Closes the petrol filler on top of a survey boat, opened by a wet or gloved hand. The neck has a flat flange 68 mm across; measured down from its face, a smooth 38 mm bore runs to 7 mm and an M36 × 2 internal thread from there to 20 mm. Countersunk screws sit in the flange on a 57 mm circle. The tank breathes through two M5 vent valves in the cap, with heads 9 mm across, and nothing else may let vapour out or rain in. Sun, spray and petrol; 30 a year.

Sealing and stopping are kept apart, so a hard hand can't crush the seal. The cap's underside stops on the flange, metal on metal, while an O-ring of 34 × 2 mm seals in the smooth bore.

- **Seal:** a 37.9 mm spigot with a groove of 34.8 mm diameter and 2.8 mm width. The ring has (38 − 34.8) / 2 = 1.6 mm of room, a squeeze of 20%.
- **Thread:** it begins 10 mm down, below a 33 mm relief, and ends at 20 mm. Behind its 1.5 mm lead-in that leaves about four full turns.
- **Grip:** 64 mm across and 14 mm high, with a knurled rim. It also covers most of each flange screw's head.
- **Vents:** two tapped holes 15 mm apart open into a 26 mm hollow. The 7 mm of metal above the hollow holds their threads.

It is turned from both ends in 6061 and anodised. All the faces that matter are round, and 30 a year need no tooling.

The part in CadQuery (millimetres):

```python
"""Filler cap."""

import cadquery as cq

FILLER_THREAD = 36
CAP_D, CAP_H, CAP_R, CAP_PLUG, CAP_RELIEF, CAP_HOLLOW, CAP_VENTS = 64, 14, 4, 20, (33, 10), (26, 7), 15
CAP_SPIGOT, CAP_GROOVE = (37.9, 6.6), (34.8, 2.2, 2.8)  # for an O-ring 34 x 2: diameter, from the shoulder, width

r, spigot, (groove, start, width) = FILLER_THREAD / 2, CAP_SPIGOT[0] / 2, CAP_GROOVE

cap = cq.Workplane("XY").circle(CAP_D / 2).extrude(CAP_H).faces(">Z").edges().fillet(CAP_R)

# threaded plug, relief, and the O-ring's spigot
plug = (
    cq.Workplane("XZ")
    .polyline([
        (0, 0),
        (0, -CAP_PLUG),
        (r - 1.5, -CAP_PLUG),
        (r, 1.5 - CAP_PLUG),
        (r, -CAP_RELIEF[1]),
        (CAP_RELIEF[0] / 2, -CAP_RELIEF[1]),
        (CAP_RELIEF[0] / 2, -CAP_SPIGOT[1]),
        (spigot, -CAP_SPIGOT[1]),
        (spigot, -start - width),
        (groove / 2, -start - width),
        (groove / 2, -start),
        (spigot, -start),
        (spigot, 0),
    ])
    .close()
    .revolve(360, (0, 0, 0), (0, 1, 0))
)
hollow = cq.Workplane("XY", origin=(0, 0, -CAP_PLUG)).circle(CAP_HOLLOW[0] / 2).extrude(CAP_PLUG + CAP_HOLLOW[1])

result = (
    cap.union(plug)
    .cut(hollow)
    .faces(">Z")
    .workplane(origin=(0, 0, CAP_H))
    .polarArray(CAP_VENTS / 2, 0, 360, 2)
    .hole(5)
)
```
